Each of a motor's 36 stator slots needs a closure that keeps the wires in and insulates them from the tooth tips. That makes 720,000 a year.
- Radii are from the motor's axis.
- Slot: open to the rotor through a mouth 2.4 mm wide, from radius 48 to 49.5 mm. Behind the mouth it is 4.4 mm wide and widens outward between straight sides that lean 5° each.
- Liner: 0.25 mm film on the slot's walls, with its edges at radius 49.5 mm. It stands 3 mm out of each end of the 70 mm core.
- The rotor turns at radius 47.65 mm.
- The wedge is pushed in lengthways together with the coil, and varnished afterwards.
- The winding runs on up to 230 V and within class B temperature, 130 °C.
- It must take little room from the copper.

A flat strip would close the mouth but leave the wires a short way past its edges to the iron. This wedge is a cup: a round crown toward the rotor, with two legs that lie inside the liner and lap it by 4 mm. A leak has to creep along that lap first.

It is cut from polyester film, which suits class B, and folded hot over a round mandrel. At 0.35 mm it is thicker than the liner, as it has to bridge the open mouth and be pushed in from the end, yet it costs the slot little room.

The crown rests on the inner corners of the two tooth tips and bulges about 0.4 mm into the mouth. It still stays 1.5 mm clear of the rotor. The legs lean with the slot's sides, so they lie flat on the liner.

At 76 mm it is as long as the liner and covers the wires where they leave the core.

The model, in FreeCAD:

```python
"""Slot wedge. A cupped wedge: its crown bears on the tooth tips, and its legs lap the liner by 4."""

import FreeCAD as App
import Part
from FreeCAD import Vector
from math import cos, radians, sin

CORE_L = 70
SLOTS = 36
TOOTH = 4.2
SLOT_LEAN = radians(180 / SLOTS)
LINER_T, WEDGE_T, WEDGE_CENTRE, WEDGE_END, CUFF = 0.25, 0.35, 51.25, 55, 3


def slot_radius(centre, inset):
    return centre * sin(SLOT_LEAN) - TOOTH / 2 - inset


def slot(top, inset, centre):
    """The room between two parallel teeth, cut square at top and round about centre."""
    r = slot_radius(centre, inset)
    mouth = slot_radius(top, inset) / cos(SLOT_LEAN)
    x, y = centre - r * sin(SLOT_LEAN), r * cos(SLOT_LEAN)
    sides = Part.makePolygon([Vector(x, -y), Vector(top, -mouth), Vector(top, mouth), Vector(x, y)])
    arc = Part.Arc(Vector(x, y), Vector(centre - r, 0), Vector(x, -y))
    return Part.Face(Part.Wire([*sides.Edges, arc.toShape()]))


length = Vector(0, 0, CORE_L + 2 * CUFF)
outside = slot(WEDGE_END, LINER_T, WEDGE_CENTRE).extrude(length)
inside = slot(WEDGE_END + 1, LINER_T + WEDGE_T, WEDGE_CENTRE).extrude(length)

result = outside.cut(inside)
Part.show(result)
```
